The carriage of an aquarium cleaner is driven by two upright axles that roll on the glass. Design the axle; two are needed. Heights are from the underside of the frame.
- The frame is 24 mm high. Its holes of 5.3 mm at top and bottom are the bearings.
- Above it come a gear with a 7.8 mm hub and two wheels of 4.4 mm each. They stay on.
- Below it come a bush of 7 mm and two more such wheels. They must come off, so that the axle can be drawn out upwards, and need 0.8 mm to spare for hubs that turn out too long.
- All hubs are of nylon and have a D-shaped bore of 4.95 mm, with the flat 0.5 mm deep.
- Torque is 0.054 N m, side load up to 8 N.
- A lid hangs at 44.5 mm. The air is always damp.

Damp air and sliding bearings call for stainless steel, and 303 turns well. A 5 mm shaft fits the bearings with 0.3 mm of play. At 0.054 N m it sees about 2 MPa in torsion, and 8 N on wheels 12 mm outside the frame adds some 8 MPa of bending, so strength is no concern; the work is in getting the lengths right.

Flats 0.5 mm deep carry the torque into the hubs, with no pins or keys. The upper one is 16.6 mm long, exactly gear and two wheels. The round part between the flats is 24.4 mm, the frame's height with 0.2 mm of play at each end, and its shoulders stop the hubs from clamping the frame. But the upper hubs have no clip, and a press fit of 0.05 mm in nylon slackens with time, so that a plain axle could drop out of them. The round side beside the upper flat therefore has 14 turned rings of 5.15 mm, 0.2 mm more than the bore, with at least three in each hub. They slope towards the top, from where the hubs are pressed on, and are square below, where the nylon settles under them and can't slide back up. They stretch the hubs by 4 %, which nylon bears. A straight knurl would hold only against turning, which the flat does already. For the rings, the axle is turned from 6 mm bar.

The lower flat is 18.4 mm: 16.6 for the hubs with their 0.8 mm to spare, and a 1.8 mm tip. The tip has a groove of 3.2 mm diameter for an E-clip. With the clip and the lower hubs off, nothing below is thicker than the shaft, so it lifts out. In all it is 59.4 mm long and ends 3.7 mm under the lid.

CAD program (CadQuery, mm):

```python
"""Front axle. It stands on z = 0, with the frame's underside at z = 18.6. Its lower hubs are pushed up the plain flat to its shoulder, well past the clip's groove; with the clip and these hubs off, the axle lifts out with its gear and upper wheels."""

import cadquery as cq

GRID = 8  # a third of the frame's height
EDGE = 0.3  # chamfer of the axle's ends
FLOAT = 0.2  # end play of what turns
AXLE_D = 5
AXLE_FLAT = 0.5  # depth of the flats
RINGS = 14  # beside the upper flat; they keep the upper hubs from sliding up the axle
RING_D = 5.15
RING_PITCH = 1.1
WHEEL_T = 4.4
HUB_H = GRID - FLOAT
FRONT_FLAT = 2 * WHEEL_T + HUB_H
FRONT_TIP = 1.8  # under the lowest wheel, with the groove of an E-clip
FRONT_AXLE_L = 3 * GRID + 2 * FLOAT + 2 * FRONT_FLAT + FRONT_TIP
CLIP_GROOVE = 3.2  # DIN 6799 size 3.2
CLIP_GROOVE_W = 0.65


def clip_groove(z):
    """For an E-clip DIN 6799."""
    return (
        cq.Workplane("XY", origin=(0, 0, z))
        .circle(CLIP_GROOVE)
        .circle(CLIP_GROOVE / 2)
        .extrude(CLIP_GROOVE_W)
    )


length = FRONT_AXLE_L
lower_flat = FRONT_FLAT + FRONT_TIP
upper_flat = FRONT_FLAT
groove = FRONT_TIP - CLIP_GROOVE_W

shaft = (
    cq.Workplane("XY")
    .circle(AXLE_D / 2)
    .extrude(length)
    .faces("<Z or >Z")
    .edges()
    .chamfer(EDGE)
)
for k in range(1, RINGS + 1):  # square below; the slope above runs into the shaft
    ring = cq.Solid.makeCone(
        RING_D / 2,
        AXLE_D - RING_D / 2,
        RING_PITCH - EDGE,
        pnt=cq.Vector(0, 0, length - k * RING_PITCH),
    )
    shaft = shaft.union(cq.Workplane(obj=ring))
for z, run in ((0, lower_flat), (length - upper_flat, upper_flat)):
    shaft = shaft.cut(
        cq.Workplane("XY", origin=(0, AXLE_D / 2 - AXLE_FLAT, z))
        .box(AXLE_D, AXLE_D, run, centered=(True, False, False))
    )

result = shaft.cut(clip_groove(groove))
```
